The job is a side rail that keeps cartons straight while a conveyor moves them on or off a cart. Cartons are 340 wide and 490 long, and enter from both ends, sometimes 20 mm off centre.

Datum is the middle of the lane, y along the travel. The rail's inner face should run 178 mm from the lane's centre line. Two round stems of 10 mm are welded to its back at y ±265, square to it, and hold it 75 mm above the belt. Behind the rail, the posts that take those stems begin 196 from the centre line and reach out to y ±287. The cart's sides are at y ±375, and nothing may stick out past them.

When the cart brakes, a carton leans on the rail with 100 N along its whole side. Cardboard rubs it all day. 240 a year, two per lane.

Cardboard would wear through paint, so the rail is bare 304 bar: smooth, rustproof and easily welded to its stems.

A round bar of 12 mm is enough. With 100 N spread over 490 mm between stems 530 apart, the bending moment is about 7.1 N m, or 42 MPa, and the rail gives about 1 mm.

The straight part is about 560 long, so both stems sit on it. At each end the last 50 mm turn outward by 15°, which moves the tip about 13 mm away from the lane. With a rail on each side the mouth is about 382 wide, and a 340 carton may arrive 21 mm off centre. The tips end near y ±335, inside the cart's sides.

Bends have a centre-line radius of 36, three times the bar's diameter, so cartons meet a curve and one bending tool makes both ends. The bar is passivated after welding.

CAD program (CadQuery, mm):

```python
"""Guide rail.

The origin is on the straight bar's axis, midway along it: 184 from the lane's centre line. x points away from the lane, y along the travel.
"""

import math
import cadquery as cq

GUIDE_D = 12
GUIDE_L = 570
GUIDE_FLARE = 15
GUIDE_FLARE_L = 50
GUIDE_R = 36

flare = cq.Vector(math.sin(math.radians(GUIDE_FLARE)), math.cos(math.radians(GUIDE_FLARE)), 0)
end = flare * GUIDE_FLARE_L
# each bend starts and ends this far from its corner
tangent = GUIDE_R * math.tan(math.radians(GUIDE_FLARE / 2))
bend = flare * tangent

path = (
    cq.Workplane("XY")
    .moveTo(end.x, -GUIDE_L / 2 - end.y)
    .lineTo(bend.x, -GUIDE_L / 2 - bend.y)
    .tangentArcPoint((0, -GUIDE_L / 2 + tangent), relative=False)
    .lineTo(0, GUIDE_L / 2 - tangent)
    .tangentArcPoint((bend.x, GUIDE_L / 2 + bend.y), relative=False)
    .lineTo(end.x, GUIDE_L / 2 + end.y)
    .wire()
)

start = cq.Plane(origin=(end.x, -GUIDE_L / 2 - end.y, 0), xDir=(0, 0, 1), normal=(-flare.x, flare.y, 0))
rail = cq.Workplane(start).circle(GUIDE_D / 2).sweep(path)

result = rail
```
